Between a welding robot's tool flange and its torch's shock sensor goes one part that joins the two and keeps stray welding voltage, about 100 V, out of the arm. The flange is 71.96 mm across, with six M4 threads on a 63 mm circle from 0° and a 4 mm dowel at 90° on that circle, 5 mm proud. A cable guard's collar, 48 mm across and 3 mm high, lies on the flange's face. The sensor is 92 mm across. Its four M4 screws on a 78 mm circle, from 45°, reach 10 mm into this part. A torch cable with a 26 mm end passes through the middle. The sensor's own 3 mm lead lies beside it and enters the sensor's back 16 mm from the axis. The wrist drive can load the joint with 43 N m. Spatter and warmth from the torch are normal. 300 are made a year.

The part has to insulate and still hold threads, so it is phenolic laminate: it stays stiff when warm, where most plastics creep under a screw. It is turned, then drilled and tapped.

At 43 N m each sensor screw pulls with 4 x 43 / (4 x 0.078) = 550 N. Over 10 mm of M4 thread, about 63 mm² in shear, that is 9 MPa. Tightening adds to it: at 1 N m a screw pulls with about 1 / (0.2 x 0.004) = 1250 N, which keeps the joint shut. Both together are 1800 N at most, or 29 MPa, and the laminate bears some 70 MPa across its layers, which lie square to the axis. The 3 N m usual for M4 in steel would make 60 MPa by itself, too near that limit.

The body is 12 mm thick between flange and sensor. Screws to the flange are sunk 6 mm, so their heads end 2 mm below the sensor's face and don't bridge the insulation. The sensor's screws end 2 mm short of the flange's face level, just outside its edge.

A rim 2 mm high and 72 mm inside fits over the flange with 0.04 mm of play and centres this part. The sensor has no pilot, and its screws leave it 0.25 mm of play each way, so the torch's tip is measured in after mounting. A 49 mm recess, 3.2 mm deep, clears the guard's collar, and a 42 mm bore lets the cable and the sensor's lead through.

The part in FreeCAD (millimetres):

```python
"""Torch adapter. Z runs from the wrist's bend axis toward the torch: the flange's face is at 70, the sensor's at 82."""

import math
import FreeCAD as App
import Part
from FreeCAD import Vector

CLEAR = {3: 3.4, 4: 4.5, 5: 5.5, 6: 6.6, 8: 9, 10: 11, 12: 14, 16: 18}  # ISO 273 medium, but M12 and M16 are 0.5 wider


def polar(r, angle):
    return r * math.cos(math.radians(angle)), r * math.sin(math.radians(angle))


def ring(d, count, start=None):
    return [polar(d / 2, (180 / count if start is None else start) + k * 360 / count) for k in range(count)]


def through_holes(z, spots, d, depth, counter=()):
    """Equal holes down from a face at z. counter: diameter and depth of a counterbore."""
    down = Vector(0, 0, -1)
    tools = []
    for x, y in spots:
        tools.append(Part.makeCylinder(d / 2, depth + 0.5, Vector(x, y, z), down))
        if counter:
            tools.append(Part.makeCylinder(counter[0] / 2, counter[1], Vector(x, y, z), down))
    return tools


PASSAGE = 42
FLANGE_D = 72
FLANGE_AT = 70
FLANGE_SPOTS = ring(63, 6, 0)
FLANGE_DOWEL = [polar(31.5, 90)]
SENSOR_D = 92
SENSOR_FROM = 82
SENSOR_SPOTS = ring(78, 4)
ADAPTER_HOLES = through_holes(SENSOR_FROM, FLANGE_SPOTS, CLEAR[4], SENSOR_FROM - FLANGE_AT, counter=(7.6, 6))
ADAPTER_TAPS = through_holes(SENSOR_FROM, SENSOR_SPOTS, 4, SENSOR_FROM - FLANGE_AT + 2)  # drawn at the major diameter
ADAPTER_PIN = through_holes(SENSOR_FROM, FLANGE_DOWEL, 4.1, SENSOR_FROM - FLANGE_AT)


def stepped(outside, inside, edge=0.4):
    """Section of a turned piece from steps (diameter, from, to), outside and inside, with every outer corner chamfered."""
    points = [Vector(d / 2, 0, z) for d, *ends in outside for z in ends]
    points += [Vector(d / 2, 0, z) for d, *ends in inside[::-1] for z in ends[::-1]]
    section = []
    for a, b, c in zip(points[-1:] + points[:-1], points, points[1:] + points[:1]):
        back, on = (a - b).normalize(), (c - b).normalize()
        section += [b + back * edge, b + on * edge] if on.cross(back).y < -0.5 else [b]
    return section


GUARD_COLLAR = 48
GUARD_TO = FLANGE_AT + 3
ADAPTER_SECTION = stepped([(SENSOR_D, FLANGE_AT - 2, SENSOR_FROM)],
    [(FLANGE_D, FLANGE_AT - 2, FLANGE_AT), (GUARD_COLLAR + 1, FLANGE_AT, GUARD_TO + 0.2), (PASSAGE, GUARD_TO + 0.2, SENSOR_FROM)])


def make_round(section, *patterns):
    face = Part.Face(Part.makePolygon(section + section[:1]))
    piece = face.revolve(Vector(0, 0, 0), Vector(0, 0, 1), 360)
    for holes in patterns:
        piece = piece.cut(holes)
    return piece


result = make_round(ADAPTER_SECTION, ADAPTER_HOLES, ADAPTER_TAPS, ADAPTER_PIN)
Part.show(result)
```
